Each of the two hand levers of a steel strapping tool ends in a grip that the palm pushes and pulls all shift, with up to 460 N across the lever. The lever's end is a flat steel face 19 mm high and 15 mm thick, from which an M10 stud stands out by 21 mm along the lever's axis, and the grip must sit tight against this face. The tool is knocked about in dusty, damp yards, 4,000 grips a year are needed, and their tooling may cost at most 15,000 euros.

A palm that pushes from changing directions needs a grip with no edges, so this is a ball, 47 mm across. I have it moulded in bakelite, which doesn't rust in damp yards. Bakelite cures in the mould, so the ball can be solid without the sink marks of a thick thermoplastic piece. The mould parts at the ball's widest circle, and the outside draws freely from both halves.

A flat 21 mm from the centre gives a round seat 21 mm across, wider than the 19 mm lever end. The M10 thread is 25 mm deep for a stud of 21 mm. The stud therefore never reaches the bottom, and the seat pulls up tight on the steel.

The stud ends at the ball's centre, so the hand's force acts at its tip. There the thread bears about 4 x 460 / (10 x 21) = 8.8 MPa. Beyond the hole, 15 mm of solid material remains under the palm.

CAD program (FreeCAD, mm):

```python
"""Knob."""

import FreeCAD as App
import Part
from FreeCAD import Vector

KNOB_D, KNOB_FLAT = 47, 21
STUD_D = 10
KNOB_THREAD = 25
PITCH = {4: 0.7, 5: 0.8, 6: 1, 8: 1.25, 10: 1.5}  # ISO metric coarse
CORE = {4: 3.3, 5: 4.2, 6: 5, 8: 6.8, 10: 8.5}
DOWN = App.Rotation(Vector(1, 0, 0), 180)


def hole(body, place, d, depth):
    """A hole into the face that looks along the place's z."""
    drill = Part.makeCylinder(d / 2, depth, Vector(0, 0, -depth))
    return body.cut(drill.transformed(place.toMatrix()))


def tapped(body, place, d, depth):
    """A blind thread, drilled three pitches deeper."""
    body = hole(body, place, d, depth)
    return hole(body, place, CORE[d], depth + 3 * PITCH[d])


knob = Part.makeSphere(KNOB_D / 2)
knob = knob.cut(Part.makeBox(KNOB_D, KNOB_D, KNOB_D,
                             Vector(-KNOB_D / 2, -KNOB_D / 2, -KNOB_FLAT - KNOB_D)))
knob = tapped(knob, App.Placement(Vector(0, 0, -KNOB_FLAT), DOWN), STUD_D, KNOB_THREAD)

result = knob
Part.show(result)
```
